An ingredient arm turns on a vertical drive spindle that comes up through a wet deck. The hub joins the two and passes a shaft seal on the way. 300 a year.

- Datum: the spindle's top face, 46 mm in diameter, and its axis.
- Four M4 screws come up through 4.5 mm holes in the spindle on a 35 mm circle and stand out 7.5 mm.
- The arm's floor plate lies 41.2 mm above the datum and has a 10 mm centre hole.
- A lip seal for a 46 mm shaft sits from 24.8 to 31.8 mm up. Below it the deck housing has a 49 mm hole.
- A cable with a plug that passes a 9 mm bore runs up the middle.
- In use: 12 N m peak drive torque and 3.5 N m of tipping from the arm. At assembly, 8.6 kN of axial compression.
- Spray water and food residues outside.

The seal fixes the outside: a plain 46 mm cylinder over the full 41.2 mm, flush with the spindle and 1.5 mm clear of the housing's hole. Turning makes it round but leaves a fine spiral, which can carry water past a lip. The lip's track is therefore plunge-ground or polished to Ra 0.2 to 0.8 µm. Stainless 304 stands the spray and can be welded to the arm's floor.

A 12 mm bore passes the plug with room to spare. What remains is thick: 8.6 kN over the roughly 1,400 mm² of its lower face is about 6 MPa.

The lower face has four blind M4 threads, 10 mm deep on the 35 mm circle, so the screws' 7.5 mm never bottom. They lie under the seal, where water does not reach. At peak torque each carries 12 / (4 × 0.0175) = 171 N sideways, even without friction between the faces.

The screws alone don't centre the hub on the spindle: the 4.5 mm holes would let it sit 0.25 mm off the axis, which is 0.5 mm of run-out under the lip. The lowest 5 mm of the 12 mm bore are therefore finished to H7 and sit on a collar round the spindle's own bore. This collar is asked of the spindle's designer: 12 g6 outside, 3 mm high, with the 9 mm bore through it, so that the plug still passes. The fit's play of 0.035 mm at most gives as much run-out. With the collar true to the spindle's axis and the lip's track true to the hub's bore, each to 0.03 mm of run-out, the lip sees 0.035 + 0.03 + 0.03 = 0.095 mm at most, provided that the two faces that meet are square to their axes. Until the spindle has this collar, nothing centres the hub: before the screws are tightened, it must be set true to the spindle with a dial gauge, to 0.1 mm of run-out.

The part in build123d (millimetres):

```python
"""Tray hub."""

import math
from build123d import *

BRACKET = 3.04
PLATE = 4.76
PITCH = {3: 0.5, 4: 0.7, 5: 0.8, 6: 1, 8: 1.25, 12: 1.75}
LEAD_IN = 0.5
TOP = 1273.5
TRAY_FLOOR_Z = 1326.5
TRAY_STEP = (8, 11)
NECK_D = 46
NECK_Z = (-24.5, -10)
NECK_PCD = 35
UNDER = (Align.CENTER, Align.CENTER, Align.MAX)
HERE = Location()


def circle(d, count=4, start=45):
    return [(d / 2 * math.cos(a), d / 2 * math.sin(a)) for a in (math.radians(start + 360 * i / count) for i in range(count))]


FLIP = Rot(180, 0, 0)


def on(at, *places):
    """Places of the product, as the piece that stands there has them."""
    return Locations(*[at.inverse() * p for p in places])


def drill(at, places, d, depth):
    with on(at, *places):
        Cylinder(d / 2, depth, align=UNDER, mode=Mode.SUBTRACT)


def turned(*steps, bore=()):
    """A round piece along z. steps and bore: z, diameter, z, diameter, ..., z. Every outer corner is chamfered."""
    def side(run):
        return [(d / 2, z) for i, d in enumerate(run[1::2]) for z in (run[2 * i], run[2 * i + 2])]

    points = side(steps) + side(bore or (steps[0], 0, steps[-1]))[::-1]
    outline = []
    for before, p, after in zip([points[-1], *points], points, [*points[1:], points[0]]):
        a, b = Vector(*p) - Vector(*before), Vector(*after) - Vector(*p)
        broken = p[0] > 0 and a.cross(b).Z > 0 and min(a.length, b.length) > 3 * LEAD_IN
        outline += [Vector(*p) - a.normalized() * LEAD_IN, Vector(*p) + b.normalized() * LEAD_IN] if broken else [Vector(*p)]
    with BuildSketch(Plane.XZ) as profile:
        Polygon(*outline, align=None)
    revolve(profile.sketch, Axis.Z)


def end_thread(place, d, depth):
    drill(HERE, [place], d, depth)
    drill(HERE, [place], round(d - PITCH[d], 1), depth + 3 * PITCH[d])


ARM_FLOOR_Z = TRAY_STEP[1] - BRACKET

height = TRAY_FLOOR_Z + ARM_FLOOR_Z - (TOP - PLATE - NECK_Z[0])
with BuildPart() as hub:
    turned(0, NECK_D, height, bore=(0, 12, height))  # the bore's lowest 5 mm are H7, for the collar that is asked of the spindle
    for x, y in circle(NECK_PCD):
        end_thread(Pos(x, y, 0) * FLIP, 4, 10)

result = hub.part
```
